- Friction face of a centrifugal clutch shoe; it drags a scooter's steel bell up to speed, slipping at each start.
- Bell: 53.5 mm radius.
- Shoe rim, concentric with the bell when the two meet: 16 mm high, 50.5 mm radius at its lower edge and 50.2 mm at its upper edge. It is cylindrical from 29 to 113 degrees, counted about its own axis from the direction in which the shoe's pivot lies from the bell's axis, with the shoe at rest.
- Share of the torque: 3 N·m for each shoe, at a friction of 0.37 or more.
- About 1 mm of thickness may wear away.
- Heat: up to 250 °C at the face.
- Three to a clutch, so 300,000 a year.

The bell must be pressed with 3/(0.0535 × 0.37) = 152 N for the torque. A lining over 74.5 degrees of the rim has about 1,060 mm² of face, so the pressure is only 0.14 MPa. That favours long wear.

The material is a phenolic friction compound with aramid and mineral fibre, friction 0.37 to 0.45 up to 250 °C. It is hot-pressed through its thickness and bonded to the shoe. Rivets would need sunk heads and would end the wear early.

The lining is 16 mm high. Its back leans by 1 degree to follow the cast rim, so it is 3 mm thick at the lower edge and 3.3 mm at the upper. It is pressed with stock on its face. After bonding, the face is cut to 53.5 mm radius, which removes the moulded skin and the errors of casting and glue. Both ends of the face have 1.5 mm bevels, so no sharp edge meets the bell.

The model, in FreeCAD:

```python
"""Lining, drawn about the rim's axis with its middle on X, which lies at 67.75 degrees in the rim's count."""

from math import radians, tan
import FreeCAD as App
import Part
from FreeCAD import Vector

SHOE_H = 16
DRAFT = 1
LINING_T, LINING_FROM, LINING_TO, LINING_BEVEL = 3, 30.5, 105, 1.5
BELL_BORE = 107
LINING_ARC = LINING_TO - LINING_FROM
LINING_R, SHOE_R = BELL_BORE / 2, BELL_BORE / 2 - LINING_T
stock = 0

slope, face = tan(radians(DRAFT)), LINING_R + stock
lean = LINING_T * slope
profile = Part.Face(Part.makePolygon([  # its back follows the shoe's draft
    Vector(SHOE_R, 0, lean),
    Vector(face, 0, 0),
    Vector(face, 0, SHOE_H),
    Vector(SHOE_R - SHOE_H * slope, 0, SHOE_H - lean),
    Vector(SHOE_R, 0, lean),
]))
profile.rotate(Vector(0, 0, 0), Vector(0, 0, 1), -LINING_ARC / 2)
lining = profile.revolve(Vector(0, 0, 0), Vector(0, 0, 1), LINING_ARC)
upright = [e for e in lining.Edges if e.BoundBox.ZLength > SHOE_H - 0.01]
lining = lining.makeChamfer(LINING_BEVEL + stock, upright)

result = lining
Part.show(result)
```
